The breaker's spring mechanism sits between two upright steel plates that hang from bolts 562 mm above the housing floor. When the breaker is closed, its main shaft tries to turn the whole mechanism with 1,350 Nm. We want a part that ties the bottom of each plate to the floor: two per breaker, 1,200 a year.

The load is 1,350 / (0.562 - 0.048) / 2 = 1,300 N, horizontal and parallel to the plate. It comes on at each closing, 10,000 times.

Take the floor's top and the plate's outer face as zero. An M10 bolt goes in through the plate 48 mm above the floor. The floor is 3 mm sheet with two 10 mm holes, 34 mm out from the plate and 22 mm to either side of the bolt. They are reached from beneath. The plate may stand up to 1 mm off its nominal place. A crank turns overhead, so stay below 85 mm. The room is indoors, with some condensation.

Two flat faces at right angles need joining, so one strip of steel with a single bend does it. It is laser-cut, which needs no tooling at 1,200 a year, then blackened and oiled: blackening alone would let it rust in the condensation.

The foot is 70 mm wide, with 64 mm standing against the plate and 50 mm lying on the floor. Its upright takes the load edge on: 1,300 N x 48 mm / (8 x 70² / 6) = 10 MPa. The same moment twists the flat leg between the bend and the floor bolts, and that is the harder load: 1,300 N x 48 mm / (0.31 x 70 x 8²) = 45 MPa of shear, where mild steel yields at about 135 MPa. Strength would still allow thinner sheet, but 8 mm gives the two M8 floor bolts a thread as deep as their diameter. They can then be driven from beneath with no nut to hold inside.

The hole for the M10 bolt is 12 mm. Together with the floor's 10 mm holes it lets the foot follow a plate that stands 1 mm off. The heads of the M10 and M8 bolts bear on circles of only 14.6 and 11.6 mm. With a bolt 1 mm off centre, the M10 head alone would reach just 0.3 mm past the hole's edge on one side, and an M8 head would fall 0.2 mm short of it. So each of the three bolts gets a plain ISO 7089 washer under its head, 20 mm across for M10 and 16 mm for M8. These still reach at least 2.7 and 1.8 mm past the edge, and take up 2 and 1.6 mm of the bolts' length. The inner bend radius is 12 mm, and all holes lie clear of the bend, so they stay round and both faces lie flat where they are bolted.

The model, in OpenSCAD:

```openscad
// Plate foot. The floor's top is at z = 50, the plate's outer face at y = 0, and the M10 bolt at x = 0.

$fn = 96;

PANEL = 3;
BASE_Z = 47;
FLOOR_Z = BASE_Z + PANEL;
BRACKET = 8;
BRACKET_BEND = 12;
PLATE = 6;
PLATE_Y = 80;
PLATE_OUT = PLATE_Y + PLATE;
PILLARS = [[-28, 98], [-245, 325], [-75, 565]];
PLATE_FOOT = [70, 50];
PLATE_FOOT_BOLTS = corners_of(44, 240, [PILLARS[0][0], 0]);

x = PILLARS[0][0];
z = PILLARS[0][1];
long = PLATE_FOOT[0];
reach = PLATE_FOOT[1];
top = z + 16;
eps = 0.1;

function corners_of(u, v, centre = [0, 0]) =
    [for (i = [-1, 1], j = [-1, 1]) centre + [i * u / 2, j * v / 2]];

function arc(centre, radius, from, to, steps = $fn / 4) =
    [for (i = [0 : steps])
        let (angle = from + (to - from) * i / steps)
        centre + radius * [cos(angle), sin(angle)]];

// Section of the folded sheet, with (y, z)
module folded() {
    outer = BRACKET_BEND + BRACKET;
    centre = [outer, FLOOR_Z + outer];
    polygon(concat(
        [[reach, FLOOR_Z]],
        arc(centre, outer, 270, 180),
        [[0, top], [BRACKET, top]],
        arc(centre, BRACKET_BEND, 180, 270),
        [[reach, FLOOR_Z + BRACKET]]
    ));
}

// A hole through the thickness of the bracket, upward from z = 0
module drill(d) {
    translate([0, 0, -eps])
        cylinder(d = d, h = BRACKET + 2 * eps);
}

difference() {
    rotate([90, 0, 90])
        linear_extrude(long, center = true)
            folded();

    translate([0, 0, z])
        rotate([-90, 0, 0])
            drill(12);  // wide for an M10 bolt, which has a washer under its head

    for (i = [1, 3])
        translate([PLATE_FOOT_BOLTS[i][0] - x, PLATE_FOOT_BOLTS[i][1] - PLATE_OUT, FLOOR_Z])
            drill(8);
}
```
